The port wing tip of a 2 m payload aeroplane is a plug-in panel. This part gives the panel its shape ahead of the aileron. Datum: the panel joint and the leading edge.

- Section: flat-bottomed, 11.7% thick; chord 240 mm at the joint, 180 mm at 400 mm out; straight leading edge.
- End ribs: 2 mm thick at each end, within the 400 mm.
- Spar: 12 mm tube, axis 52 mm aft and 8.6 mm above the underside.
- Aileron hinge: 150 mm aft, parallel to the leading edge.
- Servo: 22.8 x 12.2 mm case lying flat, 82 mm aft and 177 mm out. Its leads come from the joint.
- Cross ribs: 1.5 mm thick, behind the spar, at 64, 126, 207, 270, 333 and 397 mm out.
- A 1.5 mm sheet closes the underside flush, then glass cloth covers all.
- Lift: 16 N in a 4 g turn. Keep it light; three a year.

The cloth and the spar carry the load, so this part mainly has to hold the shape and pass the air load on. I rout it from rigid 150 kg/m³ foam, from both sides. Solid, it would weigh about 185 g: some 3,100 mm² of mean section over 396 mm.

So it is hollowed from below to a 1.5 mm roof. What stays is a 15 mm leading edge, the spar's bed, a 2 mm web at 110 mm and a 4 mm web at the hinge. The hollow behind the spar is 50 mm long and takes the servo and leads.

The spar's 12.2 mm bed is open downwards, so the tube is laid in rather than threaded through. A 1.5 mm deep rebate receives the closing sheet. Notches 7.5 mm high in the middle web let each cross rib pass in one piece.

CAD program (CadQuery, mm):

```python
"""Left outer core. x runs aft from the leading edge, z up from the underside; y = 0 is the core's inner end, 2 mm outboard of the panel joint. Stations count outboard from there, and the finished port core lies along -y."""

import cadquery as cq

PLY = 2
WING_SKIN = 1.5
GLUE = 0.1  # bond line, each side
HALF_SPAN, JOINT_Y = 1000, 600
CHORD, TIP_CHORD = 240, 180
BACK = [(0, 3), (1.25, 5.2), (2.5, 6.3), (5, 7.8), (10, 9.6), (20, 11.3), (30, 11.7), (40, 11.4), (50, 10.5), (60, 9.1), (70, 7.3)]  # per cent of the chord, after Clark Y
CHIN = [(0, 3), (1.25, 1), (2.5, 0.3), (4.5, 0)]
TRAILING_EDGE = 0.6  # per cent of the chord
AILERON_HINGE = 150
HINGE_GAP = 1.5
SPAR_X, SPAR_Z = 52, 8.6
OUTER_SPAR = (12, 11)
ROOF, BAY_R, REAR_WEB, LEDGE, BED_WALL, BED_SHOULDER = 1.5, 4, 4, 1.5, 1.9, 1.5
NOSE_BAY_X, MID_WEB = 15, (110, 112)  # ribbed hollows bring the shop's dense foam down to the weight of a solid light core
RIB_T = 1.5
RIB_BRIDGE = 7.5
OUTER_RIBS = (62, 124, 205, 268, 331)
PANEL_Y = (JOINT_Y + PLY, HALF_SPAN - PLY)


def patch(plane, x0, x1, y0, y1):
    """A rectangle between these lines, on the given workplane."""
    return plane.moveTo((x0 + x1) / 2, (y0 + y1) / 2).rect(abs(x1 - x0), abs(y1 - y0))


def across(y):
    """The plane of a rib at this station: x aft, y up, z to port."""
    return cq.Workplane("XZ", origin=(0, -y, 0))


def chord_at(y):
    return CHORD + (TIP_CHORD - CHORD) * (y - JOINT_Y) / (HALF_SPAN - JOINT_Y)


def contour(chord):
    """Chin, back and the straight fall to the trailing edge."""
    size = lambda points: [cq.Vector(x * chord / 100, z * chord / 100, 0) for x, z in points]
    fall = size([BACK[-1], (100, TRAILING_EDGE)])
    chin = cq.Edge.makeSpline(size(CHIN), tangents=[cq.Vector(0, -1, 0), cq.Vector(1, 0, 0)], scale=False)
    back = cq.Edge.makeSpline(size(BACK), tangents=[cq.Vector(0, 1, 0), (fall[1] - fall[0]).normalized()], scale=False)
    tail = cq.Edge.makeLine(*fall)
    return chin, back, tail


def aerofoil(chord):
    chin, back, tail = contour(chord)
    return (
        cq.Sketch()
        .edge(chin)
        .edge(back)
        .edge(tail)
        .segment(tail.endPoint(), cq.Vector(chord, 0, 0))
        .segment(cq.Vector(chord, 0, 0), chin.endPoint())
        .assemble()
    )


def under_back(chord, x, wall):
    """Height at x of a face that lies one wall under the wing's back."""
    _, back, tail = contour(chord)
    edge = back if x < tail.startPoint().x else tail
    low, high = 0, 1
    while high - low > 1e-6:
        middle = (low + high) / 2
        low, high = (middle, high) if edge.positionAt(middle).x < x else (low, middle)
    return edge.positionAt(low).y - wall / edge.tangentAt(low).x


def bays(hinge, spar_d):
    """The hollows ahead of the spar, over it, and behind it on both sides of the mid web."""
    bed, shoulder = spar_d / 2 + GLUE + BED_WALL, spar_d / 2 - BED_SHOULDER
    return [(NOSE_BAY_X, SPAR_X - bed), (SPAR_X - shoulder, SPAR_X + shoulder), (SPAR_X + bed, MID_WEB[0]), (MID_WEB[1], hinge - HINGE_GAP / 2 - REAR_WEB)]


def skin_x(hinge):
    return NOSE_BAY_X - LEDGE, hinge - HINGE_GAP / 2 - REAR_WEB + LEDGE


def bay_roof(chord, front, rear):
    return [cq.Vector(x, under_back(chord, x, ROOF), 0) for x in (front, (front + rear) / 2, rear)]


def bay_section(roof):
    front, rear = cq.Vector(roof[0].x, -1, 0), cq.Vector(roof[2].x, -1, 0)
    return (
        cq.Sketch()
        .arc(*roof)
        .segment(roof[2], rear)
        .segment(rear, front)
        .segment(front, roof[0])
        .assemble()
        .vertices("not <Y")
        .fillet(BAY_R)
        .reset()
    )


def span(length, root, tip):
    """A straight-sided body from the root section to the tip section."""
    return across(0).placeSketch(root, tip.moved(cq.Location(cq.Vector(0, 0, length)))).loft(ruled=True)


def wing_core(length, chords, hinge, spar_d, ribs):
    """Upper shell with leading edge, spar bed and webs, from y = 0; open below for the spar, the ribs, the leads and the skin."""
    core = span(length, *[aerofoil(chord) for chord in chords])
    aft = cq.Workplane("YZ", origin=(hinge - HINGE_GAP / 2, 0, 0)).rect(3 * length, CHORD).extrude(CHORD)
    core = core.cut(aft)

    for front, rear in bays(hinge, spar_d):
        core = core.cut(span(length, *[bay_section(bay_roof(chord, front, rear)) for chord in chords]))

    spar_r = spar_d / 2 + GLUE
    spar_bed = (
        across(-1)
        .moveTo(SPAR_X - spar_r, -1)
        .lineTo(SPAR_X + spar_r, -1)
        .lineTo(SPAR_X + spar_r, SPAR_Z)
        .threePointArc((SPAR_X, SPAR_Z + spar_r), (SPAR_X - spar_r, SPAR_Z))
        .close()
        .extrude(length + 2)
    )
    skin = patch(across(-1), *skin_x(hinge), -1, WING_SKIN).extrude(length + 2)
    core = core.cut(spar_bed).cut(skin)

    for y in ribs:
        slot = patch(cq.Workplane("XY"), MID_WEB[0] - 1, MID_WEB[1] + 1, -(y - (RIB_T + GLUE) / 2), -min(y + (RIB_T + GLUE) / 2, length))
        core = core.cut(slot.extrude(RIB_BRIDGE))
    return core


OUTER_L = PANEL_Y[1] - PANEL_Y[0]
TIP_RIB = OUTER_L - RIB_T / 2
OUTER_CORE = (OUTER_L, tuple(map(chord_at, PANEL_Y)), AILERON_HINGE, OUTER_SPAR[0], [*OUTER_RIBS, TIP_RIB])

result = wing_core(*OUTER_CORE)
```
